This housing turns on a robot's elbow axis (y) and carries the forearm's roll drive. Put x along the forearm, z up, and y = 0 in its plane.

Elbow reducer: output of 165 mm, face at y = −45, 4 mm deep in the housing; twelve M12 on 125 mm at 70 kN each, on a steel ring of 90 to 160 mm. Roll reducer: axis at z = 190, spigot 182 mm, flange of 222 mm seated at x = 215, twelve M8 on 204 mm. Its motor seats at x = 70, z = 286, facing forward, with a 70 mm spigot and four M6 on 90 mm.

For y > 0, keep clear of the lower arm's head, radius 136 mm. Stop pads at 150 mm radius push with up to 100 kN at each end of the swing, which runs from 77° below square with the lower arm to 115° above. Elbow torque peaks at 4,000 N m. A 14 mm harness enters along the roll axis. A carrier for the signal box and the hoods sits on top at z = 342, on four M6 at x = 167 ± 32 and y = ± 28. Every kilogram loads the shoulder. 400 a year.

Mass counts here, so I sand cast it in A356, on one core that forms the cable bay and the gear chamber. It is milled from five sides.

A 22 mm cheek bolts to the elbow reducer. Under the steel ring, 840 kN on 12,000 mm² is 70 MPa, which the unaged alloy bears. Friction of 0.15 at 62.5 mm radius holds 7,900 N m, about twice the peak.

From the cheek a saddle reaches over the lower arm's head, at least 4 mm clear of it, to a round barrel for the roll reducer. That load hangs to one side of the cheek, so a rib under the saddle's tail leads it down, with a 10 mm root radius. Two lugs, 80 and 64 mm thick, meet the stop pads. The harness enters by a 52 mm mouth at the back.

The model, in CadQuery:

```python
"""Elbow housing."""

import math
import cadquery as cq


class Hole:
    def __init__(self, face, points, d, depth, tapped=False):
        self.face, self.points, self.d, self.depth, self.tapped = face, points, d, depth, tapped


class Gear:
    def __init__(self, module, teeth, start, end):
        self.module, self.teeth, self.start, self.end = module, teeth, start, end


class Circle_of:
    def __init__(self, d, count, screw, first):
        self.d, self.count, self.screw, self.first = d, count, screw, first


class Pin:
    def __init__(self, head, shank, length):
        self.head, self.shank, self.length = head, shank, length


class Reducer:
    def __init__(self, *values):
        (self.flange, self.spigot, self.output, self.length, self.flange_top, self.flange_seat,
         self.case_bolts, self.output_bolts, self.shaft, self.bore, self.tail) = values


class Motor:
    def __init__(self, *values):
        (self.square, self.corners, self.plate, self.body, self.bevel, self.length, self.cap, self.cap_length,
         self.spigot, self.bolts, self.shaft, self.shoulder, self.reach, self.key, self.tip_screw, self.sockets) = values


PITCH = {3: 0.5, 4: 0.7, 5: 0.8, 6: 1, 8: 1.25, 10: 1.5, 12: 1.75, 16: 2, 20: 2.5}
CLEAR = {3: 3.4, 4: 4.5, 5: 5.5, 6: 6.6, 8: 9, 10: 11, 12: 13.5, 16: 17.5, 20: 22}
X, Y, Z = cq.Vector(1, 0, 0), cq.Vector(0, 1, 0), cq.Vector(0, 0, 1)
CENTRE = [(0, 0)]


def face(x, y, z, normal):
    return cq.Plane(cq.Vector(x, y, z), Y if abs(normal.x) > 0.9 else X, normal)


def offset(plane, distance):
    """The plane, moved along its normal."""
    return cq.Plane(plane.origin + plane.zDir * distance, plane.xDir, plane.zDir)


def polar(radius, angle, about=(0, 0)):
    return about[0] + radius * math.cos(math.radians(angle)), about[1] + radius * math.sin(math.radians(angle))


def ring(circle):
    return [polar(circle.d / 2, circle.first + 360 * k / circle.count) for k in range(circle.count)]


def corners(a, b):
    return [(a / 2, b / 2), (-a / 2, b / 2), (-a / 2, -b / 2), (a / 2, -b / 2)]


def seat(plane, d, depth):
    return Hole(plane, CENTRE, d, depth)


def tapped(plane, circle, depth):
    return Hole(plane, ring(circle), circle.screw, depth, True)


def cleared(plane, circle, depth):
    return Hole(plane, ring(circle), CLEAR[circle.screw], depth)


def pinned(plane, circle, pin, pressed=False):
    """The reamed hole of a dowel's head, or of its pressed shank, midway between two screws of a bolt circle."""
    return Hole(plane, [polar(circle.d / 2, circle.first - 180 / circle.count)], pin.shank if pressed else pin.head, pin.length / 2 + 1)


def mark(x, y, z, normal):
    """A drilled zero mark. At an axis's zero it lines up with its mate, which tells the encoder its turn."""
    return seat(offset(face(x, y, z, normal), 1), 3, 3)


def apart(a, b):
    return a.module * (a.teeth + b.teeth) / 2


SIDE_VIEW = face(0, 0, 0, -Y)  # x and z as they are; its normal is -y
FOREARM_UP = 190
J3_RANGE = (-77, 115)
OVERRUN = 0.5
STOCK = 3  # machining allowance on castings
PILOT = 4  # how far a reducer's output sits in the link that it carries
PLAY = 0.04
LEAD_IN, SEAL_LEAD_IN, LEAD_ANGLE = 2, 1, 20  # the cone by which an O-ring, or a lip seal, enters its bore
BIG_PIN = Pin(10, 6, 24)
SMALL_PIN = Pin(6, 4, 16)
BIG_MOTOR = Motor(176, 230, 16, 160, 36, 160, 90, 30, 114.3, Circle_of(200, 4, 12, 45), 35, 45, 70, 10, 12, (32, 64, 25))
SMALL_MOTOR = Motor(80, 104, 9, 80, 24, 170, 66, 27, 70, Circle_of(90, 4, 6, 45), 16, 22, 26, 5, 6, (26, 44, 22))
J3_REDUCER = Reducer(238, 192, 165, 104, 21, 45, Circle_of(215, 16, 10, 11.25), Circle_of(125, 12, 12, 15), 50, BIG_MOTOR.shaft + PLAY, 99)
J4_REDUCER = Reducer(222, 182, 150, 68, 15, 33, Circle_of(204, 12, 8, 15), Circle_of(104, 12, 10, 15), 68, 43, 30)
WRIST_RING_SEAT = (SMALL_MOTOR.spigot + 4.2, 1.15)
HUB_R = 136
STOP_R = 150
STOP_BLOCK, STOP_PAD = (50, 38, 40), (30, 36, 30)
STOP_REACH = STOP_BLOCK[0] / 2 + STOP_PAD[0]
J3_CLAMP = (90, 160, 8)
J3_FACE, CHEEK = -J3_REDUCER.flange_seat, 22
CHEEK_OUTLINE = [(0, 0, 128), (172, 55, 60), (154, 190, 60), (0, 172, 50), (-84, 164, 32), (-102, 136, 32)]
J3_LUG = (80, 64)  # the thickness of the front and the rear lug, which meet the J3 stop's pads with up to 100 kN
J3_LUGS = [cq.Workplane(offset(SIDE_VIEW, 2).rotated((0, 0, side * OVERRUN - 90 - limit))).center(STOP_R + 1, side * (STOP_REACH + thick / 2))
           for limit, side, thick in zip(J3_RANGE, (1, -1), J3_LUG)]
ELBOW_FACE = seat(face(0, J3_FACE + PILOT + STOCK + 1, 0, Y), J3_REDUCER.flange + 8, STOCK + 1)
ELBOW_PILOT = seat(face(0, J3_FACE + PILOT, 0, Y), J3_REDUCER.output, PILOT)
ELBOW_BOLT_SEAT = seat(face(0, J3_FACE - CHEEK - STOCK - 1, 0, -Y), J3_CLAMP[1] + 4, STOCK + 1)
ELBOW_BOLTS = cleared(face(0, J3_FACE - CHEEK, 0, -Y), J3_REDUCER.output_bolts, CHEEK)
ELBOW_FIXINGS = Hole(ELBOW_BOLT_SEAT.face, [(-66, 150), (198, 52)], CLEAR[6], 34)  # for the fixture
ELBOW_PIN = pinned(face(0, J3_FACE, 0, Y), J3_REDUCER.output_bolts, BIG_PIN, pressed=True)
J4_WHEEL, J4_PINION = Gear(2, 76, 0, 16), Gear(2, 20, 62, 80)
J4_FACE, BARREL_R = 248, 112
J4_CASE = face(J4_FACE - J4_REDUCER.flange_seat, 0, FOREARM_UP, X)
J4_CASE_FACE = seat(offset(J4_CASE, 20), 2 * BARREL_R + 4, 20)
J4_CASE_SEAT = seat(J4_CASE, J4_REDUCER.spigot, 38)
J4_CASE_PIN = pinned(J4_CASE, J4_REDUCER.case_bolts, SMALL_PIN)
J4_CASE_THREADS = tapped(J4_CASE, J4_REDUCER.case_bolts, 29)
J4_SEAL_SEAT = seat(face(126, 0, FOREARM_UP, X), 52, 8)
J4_SLEEVE_D = 40
J4_BORE = seat(face(118, 0, FOREARM_UP, X), J4_SLEEVE_D + 2, 8)
J4_MOTOR_UP = FOREARM_UP + apart(J4_WHEEL, J4_PINION)
J4_MOTOR_SEAT = face(70, 0, J4_MOTOR_UP, -X)
J4_MOTOR_LEDGE = J4_MOTOR_UP - SMALL_MOTOR.square / 2 - 3  # the milled seat ends here
J4_SPIGOT = seat(J4_MOTOR_SEAT, SMALL_MOTOR.spigot, 6)
J4_RING_SEAT = seat(J4_MOTOR_SEAT, *WRIST_RING_SEAT)
J4_MOTOR_THREADS = tapped(J4_MOTOR_SEAT, SMALL_MOTOR.bolts, 13)
J4_BEARING, J4_BEARING_AT = (35, 62, 14), 28  # bearing 6007 carries the pinion beside its teeth; its outer ring floats
J4_BEARING_SEAT = seat(J4_MOTOR_SEAT, J4_BEARING[1], J4_BEARING_AT + J4_BEARING[2] + 1)
ELBOW_MARKS = [mark(-128, J3_FACE - 3, 0, -X), mark(J4_CASE.origin.x - 7, BARREL_R, FOREARM_UP, Y)]  # the mate of the second is the seam of the forearm's shells
J4_GREASE = Hole(face(0, 100, FOREARM_UP, Y), [(162, -24), (162, 24)], 6, 12, True)
CARRIER_UP = 342
CARRIER_THREADS = Hole(face(167, 0, CARRIER_UP, Z), corners(64, 56), 6, 13, True)
BAY_MOUTH, BAY_MOUTH_R = face(-45.5, 0, FOREARM_UP, -X), 26  # cored; a split grommet closes it round the wrist's harness
SADDLE_CLIP = Hole(face(22, 88, 184, Y), CENTRE, 6, 12, True)


def turned(points, plane=cq.Plane.XY()):
    """The solid that an outline (radius, z) sweeps about the plane's normal."""
    upright = plane.rotated((0, 0, math.degrees(0.3))).rotated((90, 0, 0))
    return cq.Workplane(upright).polyline(points).close().revolve(360, (0, 0, 0), (0, 1, 0))


def drill(solid, *groups):
    """Bores, seats and holes; under a blind thread the tap drill goes three pitches deeper."""
    for hole in groups:
        outline = [(0, -hole.depth), (hole.d / 2, -hole.depth), (hole.d / 2, 0), (0, 0)]
        if hole.tapped:
            core, deep = round(hole.d - PITCH[hole.d] + 0.01, 1) / 2, hole.depth + 3 * PITCH[hole.d]
            outline[:1] = [(0, -deep), (core, -deep), (core, -hole.depth)]
        tool = turned(outline).val()
        solid = solid.cut(cq.Workplane(hole.face).pushPoints(hole.points).eachpoint(lambda at: tool.moved(at), True))
    return solid


def spot(hole, d, depth):
    """The spot face over a hole."""
    return Hole(offset(hole.face, depth), hole.points, d, depth)


def cut_lead_in(solid, hole, length=LEAD_IN):
    r, flare = hole.d / 2, math.tan(math.radians(LEAD_ANGLE))
    return solid.cut(turned([(0, -length - 1), (r - flare, -length - 1), (r + length * flare, 0), (0, 0)], hole.face))


def belt(circles, grow=0.0):
    """The taut band round circles (x, y, radius), listed anticlockwise."""
    rounds = [(cq.Vector(x, y, 0), r + grow) for x, y, r in circles]
    spans = list(zip(rounds, rounds[1:] + rounds[:1]))
    normals = [math.degrees(math.atan2((b - a).y, (b - a).x) - math.acos((r - s) / (b - a).Length)) for (a, r), (b, s) in spans]
    edges = []
    for ((a, r), (b, s)), before, after in zip(spans, normals[-1:] + normals, normals):
        sweep = (after - before) % 360
        edges.append(cq.Edge.makeThreePointArc(*(a + cq.Vector(*polar(r, before + sweep * part), 0) for part in (0, 0.5, 1))))
        edges.append(cq.Edge.makeLine(a + cq.Vector(*polar(r, after), 0), b + cq.Vector(*polar(s, after), 0)))
    return cq.Wire.assembleEdges(edges)


def oblong(x0, x1, y0, y1, r):
    return [(x1 - r, y1 - r, r), (x0 + r, y1 - r, r), (x0 + r, y0 + r, r), (x1 - r, y0 + r, r)]


def pad(circles, plane, start, end, draft, grow=0.0):
    """A boss on the band round circles, from start to end along the plane's normal, narrowing by its draft."""
    lean = abs(end - start) * math.tan(math.radians(draft))
    foot = belt(circles, grow).moved(offset(plane, start).location)
    top = belt(circles, grow - lean).moved(offset(plane, end).location)
    return cq.Workplane(obj=cq.Solid.makeLoft([foot, top], True))


def below(solid, plane):
    """What of the solid lies below the plane."""
    return solid.cut(cq.Workplane(plane).rect(2000, 2000).extrude(1000))


def ridged(solid, pull, *ends):
    """Drafts flat ends that lie across the parting, both ways from it."""
    for end in ends:
        for side in (1, -1):
            normal = end.zDir + pull * (side * math.tan(math.radians(1.2)))
            solid = below(solid, cq.Plane(end.origin, end.zDir.cross(pull), normal))
    return solid


def section(x, y0, y1, z0, z1, n, slope):
    """The outline across X at x: y0 to y1 wide at height 0, z0 to z1 high. n: 2 an ellipse, 6 nearly square. Both halves lean in by slope."""
    y, half, edges = (y0 + y1) / 2, (y1 - y0) / 2, []
    for high in (z1, z0):
        lean = min(slope * abs(high), 0.6 * half)
        turns = [k * math.pi / 400 for k in range(401)]
        rise = [abs(math.sin(t)) ** (2 / n) if 0 < k < 400 else 0 for k, t in enumerate(turns)]
        fine = [cq.Vector(x, y + (half - lean * r) * math.copysign(abs(math.cos(t)) ** (2 / n), math.cos(t)), high * r) for t, r in zip(turns, rise)]
        run = [0]
        for a, b in zip(fine, fine[1:]):
            run.append(run[-1] + (b - a).Length)
        points = [fine[0]]
        for k in range(1, 16):
            s = run[-1] * k / 16
            i = sum(r <= s for r in run) - 1
            points.append(fine[i] + (fine[i + 1] - fine[i]) * ((s - run[i]) / (run[i + 1] - run[i])))
        points.append(fine[-1])
        ways = [cq.Vector(0, -lean, way * high).normalized() * (run[-1] / 16) for way in (1, -1)]
        edges.append(cq.Edge.makeSpline(points, tangents=ways, parameters=[float(k) for k in range(17)], scale=False))
    return cq.Wire.assembleEdges(edges)


def even(rows):
    """Rows at even steps, on curves that pass through the given ones and never overshoot them."""
    steps = [math.hypot(b[0] - a[0], max(abs(v - u) for u, v in zip(a[1:5], b[1:5]))) for a, b in zip(rows, rows[1:])]
    rates = [[(v - u) / h for u, v in zip(a, b)] for a, b, h in zip(rows, rows[1:], steps)]
    slopes = [rates[0], *([2 * p * q / (p + q) if p * q > 0 else 0 for p, q in zip(a, b)] for a, b in zip(rates, rates[1:])), rates[-1]]
    out, count = [], min(max(round(sum(steps) / 30), 14), 28)
    for i in range(count):
        s, k = i * sum(steps) / (count - 1), 0
        while k < len(steps) - 1 and s > steps[k]:
            s, k = s - steps[k], k + 1
        t, h = s / steps[k], steps[k]
        out.append([(1 + 2 * t) * (1 - t) ** 2 * a + t * (1 - t) ** 2 * h * p + t * t * (3 - 2 * t) * b + t * t * (t - 1) * h * q
                    for a, b, p, q in zip(rows[k], rows[k + 1], slopes[k], slopes[k + 1])])
    return out


def body(rows, at, draft):
    """A smooth solid along X through rows (x, y0, y1, z0, z1, n), drafted from height 0 both ways."""
    sections = [section(*row, math.tan(math.radians(draft))).moved(at.location) for row in even(rows)]
    return cq.Workplane(obj=cq.Solid.makeLoft(sections))


FOREARM_AXIS, J4_MOTOR_AXIS = face(0, 0, FOREARM_UP, X), face(0, 0, J4_MOTOR_UP, X)
SADDLE_ROWS = [(-46, 156, 228, -62, 62, 3), (-10, 145, 237, -88, 84, 3.2), (60, 127, 243, -102, 100, 3.2), (115, 103, 267, -106, 106, 2.6), (175, 84, 296, -107, 107, 2)]
KEEL, KEEL_END, KEEL_DRAFT, KEEL_FILLET = [(20, 160, 14), (-24, 172, 14), (-36, 152, 16)], 34, 6, 10  # a rib under the saddle's tail leads its load into the cheek
KEEL_RUN_OUT = face(0, 0, 139, -Z).rotated((35, 0, 0))  # it clears the lower arm's back on the rear stop
CABLE_BAY_ROWS = [(-30, 168, 214, -40, 40, 3), (-5, 158, 224, -62, 66, 3), (60, 142, 229, -80, 86, 3), (111, 124, 240, -86, 88, 2.6)]


def elbow_outside():
    elbow = pad(CHEEK_OUTLINE, SIDE_VIEW, -J3_FACE - PILOT - STOCK, 116, 6)
    elbow = elbow.union(below(pad(KEEL, SIDE_VIEW, -J3_FACE - PILOT - STOCK, -KEEL_END, KEEL_DRAFT), KEEL_RUN_OUT))
    cheek_face = sorted(elbow.faces("|Y").vals(), key=lambda f: f.Center().y)[1]
    elbow = elbow.newObject(cheek_face.innerWires()[0].Edges()).fillet(KEEL_FILLET)
    elbow = elbow.cut(pad(CHEEK_OUTLINE, SIDE_VIEW, 120, -J3_FACE + CHEEK + STOCK, 4, grow=-20))
    barrel = turned([(0, 111), (70, 111), (88, 122), (104, 145), (BARREL_R - 1, 170), (BARREL_R, 224), (0, 224)], FOREARM_AXIS)
    elbow = elbow.union(ridged(barrel, Y, offset(J4_CASE, STOCK + 2)))
    elbow = elbow.union(ridged(body(SADDLE_ROWS, SIDE_VIEW, 1.5), Y, BAY_MOUTH))
    motor_boss = turned([(0, 64), (54, 64), (54, 158), (46, 167), (0, 174)], J4_MOTOR_AXIS)
    elbow = elbow.union(ridged(motor_boss, Y, offset(J4_MOTOR_SEAT, STOCK + 1)))
    for side in (1, -1):
        elbow = elbow.union(pad(oblong(118, 214, 270, CARRIER_UP + 4, 8), SIDE_VIEW, 0, side * 42, 2))
    elbow = elbow.cut(turned([(0, J3_FACE + PILOT + STOCK), (ELBOW_FACE.d / 2, J3_FACE + PILOT + STOCK), (HUB_R + 4, J3_FACE / 3), (HUB_R + 4, 0), (HUB_R + 8, 120), (0, 120)],
                             face(0, 0, 0, Y)))
    for lug, thick in zip(J3_LUGS, J3_LUG):
        elbow = elbow.union(lug.rect(STOP_PAD[1] + 6, thick).extrude(-J3_FACE).edges("|Y").fillet(2))
    return elbow


def elbow_core():
    """The cable bay and the J4 gear chamber."""
    return (
        turned([(0, -72), (BAY_MOUTH_R, -66), (BAY_MOUTH_R, 100), (18, 100), (18, 126), (72, 126), (81, 133), (88, 175), (88, 260), (0, 278)], FOREARM_AXIS)
        .union(body(CABLE_BAY_ROWS, SIDE_VIEW, 1.5))
        .union(turned([(0, 33), (28, 40), (28, 152), (25, 155), (0, 155)], J4_MOTOR_AXIS))
    )


J4_GREASE_WAYS = Hole(J4_GREASE.face, J4_GREASE.points, 5, 32)

elbow = below(elbow_outside().cut(elbow_core()), CARRIER_THREADS.face)
elbow = drill(elbow, ELBOW_FACE, ELBOW_PILOT, ELBOW_BOLT_SEAT, spot(J4_GREASE, 22, 12), spot(SADDLE_CLIP, 54, 14))
elbow = elbow.cut(
    cq.Workplane("XY").box(40, 130, 110, centered=(False, True, False)).translate((J4_MOTOR_SEAT.origin.x - 40, 0, J4_MOTOR_LEDGE))
)
elbow = drill(elbow, J4_CASE_FACE, J4_CASE_SEAT, J4_SEAL_SEAT, J4_BORE, J4_SPIGOT, J4_RING_SEAT, J4_BEARING_SEAT)
elbow = drill(elbow, ELBOW_BOLTS, ELBOW_FIXINGS, J4_CASE_THREADS, J4_MOTOR_THREADS, J4_GREASE, CARRIER_THREADS, SADDLE_CLIP)
elbow = drill(elbow, J4_GREASE_WAYS, ELBOW_PIN, J4_CASE_PIN, *ELBOW_MARKS)
elbow = cut_lead_in(elbow, J4_CASE_SEAT)
elbow = cut_lead_in(elbow, J4_SEAL_SEAT, SEAL_LEAD_IN)

result = elbow
```
